Under the seat cushion of a massage chair, something flat must carry a 150 kg sitter, 1,470 N, on two steel cross tubes 30 mm wide. Their centres lie 49 and 300 mm behind the leg hinge, and each has two M5 rivet nuts, 190 mm either side of the middle, whose 7.9 mm heads stand 0.6 mm proud. Side beams with inner faces 220 mm from the middle are level with the tubes but rise from 347 mm on, side panels stand at 265 mm, massage rollers need the strip within 65 mm of the middle free behind 320 mm, and the sitter's weight may rest as far back as 385 mm; 3,000 a year.

A flat panel with one awkward outline suits birch plywood, 9 mm thick and cut by laser without a tool.

It is 500 mm wide at the front. From 338 mm back it narrows to 424 mm, so its tail passes between the rising beams with 8 mm to spare each side. A notch 150 mm wide, from 318 mm to the rear edge, leaves the rollers their room.

The weakest place is the start of the notch, where 350 mm of wood remain and the rear edge lies 67 mm further back. With the whole sitter on that edge, 1,470 × 67 / (350 × 9² / 6) = 21 MPa, which birch plywood bears.

Four 5.5 mm holes take the screws. They are countersunk to 10 mm from below, so the board lies flat over the nuts' heads. Corners are rounded to 12 mm.

The model, in build123d:

```python
"""Seat board."""

from functools import cache
from math import pi
from build123d import *

SIDES = (-1, 1)
ON_BASE = (Align.CENTER, Align.CENTER, Align.MIN)
FORK = 34  # from a clevis's or tab's welded face to its pin
CROSS_TUBE = (30, 30, 3)
SEAT_CROSS_U = (FORK + CROSS_TUBE[0] / 2, 300)
SEAT_BOARD_U, SEAT_BOARD_T, SEAT_HALF, SEAT_SCREW_Y, SEAT_TAIL = (37, 385), 9, 250, 190, (318, 75, 212)  # the tail lies between the beams, and the rollers reach into its notch


def rod(at, along, d, length):
    return Solid.make_cylinder(d / 2, length, Plane(at, z_dir=along))


def drill(holes):
    """Cuts holes (at, along, d, depth) in the piece that is being built."""
    if holes:
        add([rod(Vector(at) - Vector(along), along, d, depth + 1) for at, along, d, depth in holes], mode=Mode.SUBTRACT)


def pierced(face, holes):
    """A flat with round holes (x, y, d)."""
    with BuildSketch() as flat:
        add(face)
        for x, y, d in holes:
            with Locations((x, y)):
                Circle(d / 2, mode=Mode.SUBTRACT)
    return flat.sketch


def allowance(t):
    return pi / 2 * 1.38 * t  # a right angle with an inside radius of one thickness


def plate(flat, t, flanges=(), holes=()):
    """Sheet on z = 0. Each flange (direction, distance to its inner face) is folded up by a right angle."""
    with BuildPart() as piece:
        extrude(flat, t, dir=(0, 0, 1))
        for way, inside in flanges:
            out = Vector(way)
            root, hinge = Plane(out * (inside - t), z_dir=out), Axis(out * (inside - t) + Vector(0, 0, 2 * t), out.cross(Vector(0, 0, 1)))
            flange = Compound(piece.part.split(root.offset(allowance(t)), Keep.TOP).solids())
            split(bisect_by=root, keep=Keep.BOTTOM)
            add([Solid.revolve(face, 90, hinge) for face in piece.faces().filter_by(root) if root.contains(face.center(), 0.001)])
            add(flange.translate(-out * allowance(t)).rotate(hinge, 90))
        drill(holes)
    return piece.part


SEAT_SCREWS, SEAT_SINK = [(u, side * SEAT_SCREW_Y) for u in SEAT_CROSS_U for side in SIDES], 10


@cache
def make_seat_board():
    (front, rear), (root, notch, tail) = SEAT_BOARD_U, SEAT_TAIL
    half = [(front, SEAT_HALF), (root + 20, SEAT_HALF), (root + 20, tail), (rear, tail), (rear, notch), (root, notch)]
    with BuildSketch() as flat:
        Polygon(*[(u, -y) for u, y in half], *half[::-1], align=None)
        fillet(flat.vertices(), 12)
    with BuildPart() as board:
        add(plate(pierced(flat.sketch, [(*at, 5.5) for at in SEAT_SCREWS]), SEAT_BOARD_T))
        with Locations(SEAT_SCREWS):
            Cone(SEAT_SINK / 2, 1, SEAT_SINK / 2 - 1, align=ON_BASE, mode=Mode.SUBTRACT)  # over the rivet nuts' heads
    return board.part


result = make_seat_board()
```
